Smoke from a bee smoker's pot is gathered and aimed by this top part of the hinged lid. It sits on a ring of 50.8 mm inner radius, whose flat flange, 0.46 mm thick and 55.3 mm in radius, lies directly under its base plane, and it has to be fixed to that flange without solder, since it gets hot. The smoke should leave upward and toward the hinge, away from the keeper's hand, no more than 100 mm above the base plane. Air enters the pot through a tube end of about 10 mm bore and must not be throttled here. A wire pull is fixed by two 3 mm rivets, 24.5 mm apart and about 9 mm up, on the side away from the hinge. It is used outdoors, and 10,000 are needed a year.

An oblique cone gathers and aims the smoke in one piece, and can be wrapped from a flat blank. I use 0.46 mm DC01, tinned.

The cone starts at 49 mm radius. Its outlet is centred 67.5 mm up and 63 mm toward the hinge, tilted 41 degrees; its top edge is 75 mm up. The outlet is 22 mm across, or 21 mm inside, with about four times the area of the 10 mm tube end, so it does not throttle the air.

The lock seam runs up the short side, where it is only 64 mm long against 128 mm on the long side. That also keeps it away from the pull's two 3.2 mm holes. At the base, the rim runs out to 56 mm radius and turns back 2 mm under the ring's flange, which locks the two together without solder. In the rim the seam thins to a plain lap 3 mm wide, since a full lock seam would be too thick to fold.

The model, in FreeCAD:

```python
"""Nozzle."""

import math

import FreeCAD as App
import Part
from FreeCAD import Vector

TIN = 0.46
PLATE = 1.52
RIVET_HOLE = 3.2
SEAM_W = 6
FLANGE_R, FLANGE_HOOK = 56, 2
RIM_LAP = 3  # in the rim, the nozzle's seam is a plain lap
NOZZLE_R, SPOUT_X, SPOUT_Z, SPOUT_R, SPOUT_TILT = 49, 63, 67.5, 11, 41
PULL_ALONG, PULL_ANGLE = 0.12, 16  # share of the nozzle's length; degrees to each side of its long side


def sin(angle):
    return math.sin(math.radians(angle))


def cos(angle):
    return math.cos(math.radians(angle))


def folded(t, start, straight, radius, hook):
    """The section of a sheet folded back under itself: start is on its middle line, radius is inside the bend."""
    x, z = start
    end, mid = x + straight, z - t / 2 - radius
    top = Part.makePolygon([
        Vector(end, 0, mid + radius),
        Vector(x, 0, z - t / 2),
        Vector(x, 0, z + t / 2),
        Vector(end, 0, z + t / 2),
    ])
    outer_bend = Part.Arc(
        Vector(end, 0, z + t / 2),
        Vector(end + radius + t, 0, mid),
        Vector(end, 0, mid - radius - t),
    ).toShape()
    under = Part.makePolygon([
        Vector(end, 0, mid - radius - t),
        Vector(end - hook, 0, mid - radius - t),
        Vector(end - hook, 0, mid - radius),
        Vector(end, 0, mid - radius),
    ])
    inner_bend = Part.Arc(
        Vector(end, 0, mid - radius),
        Vector(end + radius, 0, mid),
        Vector(end, 0, mid + radius),
    ).toShape()
    return Part.Face(Part.Wire(top.Edges + [outer_bend] + under.Edges + [inner_bend]))


SPOUT = App.Placement(Vector(SPOUT_X, 0, SPOUT_Z), App.Rotation(Vector(0, 1, 0), SPOUT_TILT))


def on_nozzle(angle, along):
    """A point of the nozzle's skin: angle from its short side, and share of the way from base to spout."""
    way = Vector(cos(angle), sin(angle), 0)
    return way * (NOZZLE_R * (1 - along)) + SPOUT.multVec(way * SPOUT_R) * along


def eye_seat(side):
    """The nozzle's skin under an eye of the pull, with z pointing outward."""
    angle = 180 - side * PULL_ANGLE
    point, across = on_nozzle(angle, PULL_ALONG), on_nozzle(angle + 1, PULL_ALONG) - on_nozzle(angle - 1, PULL_ALONG)
    return App.Placement(point, App.Rotation(Vector(0, 0, 1), across.cross(on_nozzle(angle, 1) - point)))


def cone(base_x, base_r, spout_r):
    """A solid from a circle on the base to a circle in the spout's plane."""
    base = Part.Wire(Part.makeCircle(base_r, Vector(base_x, 0, 0)))
    spout = Part.Wire(Part.makeCircle(spout_r))
    spout.Placement = SPOUT
    return Part.makeLoft([base, spout], True)


long_side, short_side = [on_nozzle(angle, 1) - on_nozzle(angle, 0) for angle in (180, 0)]
long_wall, short_wall = [TIN * side.Length / side.z for side in (long_side, short_side)]

# rim, turned under the ring's flange
rim = folded(
    TIN, (NOZZLE_R / 2, TIN / 2), FLANGE_R - 1.5 * TIN - NOZZLE_R / 2, TIN / 2, FLANGE_HOOK
).revolve(Vector(0, 0, 0), Vector(0, 0, 1), 360)

# the lap's second ply
lap = folded(
    1.5 * TIN, (NOZZLE_R, 1.25 * TIN), FLANGE_R - 1.5 * TIN - NOZZLE_R, TIN, FLANGE_HOOK
).revolve(Vector(0, 0, 0), Vector(0, 0, 1), math.degrees(RIM_LAP / FLANGE_R))

# lock seam; its folds are drawn solid
seam = Part.makeBox(
    4 * TIN, SEAM_W - 1, short_side.Length - PLATE - TIN, Vector(-TIN, -(SEAM_W - 1) / 2, PLATE)
)
seam = seam.makeFillet(1.5 * TIN, [edge for edge in seam.Edges if edge.Length > SEAM_W])
seam.Placement = App.Placement(on_nozzle(0, 0), App.Rotation(Vector(0, 0, 1), short_side))

nozzle = (
    rim.fuse(lap)
    .fuse(cone(0, NOZZLE_R, SPOUT_R))
    .fuse(seam)
    .cut(cone((long_wall - short_wall) / 2, NOZZLE_R - (long_wall + short_wall) / 2, SPOUT_R - TIN))
)
for side in (-1, 1):
    rivet_hole = Part.makeCylinder(RIVET_HOLE / 2, 4 * PLATE, Vector(0, 0, -2 * PLATE))
    rivet_hole.Placement = eye_seat(side)
    nozzle = nozzle.cut(rivet_hole)

result = nozzle.removeSplitter()
Part.show(result)
```
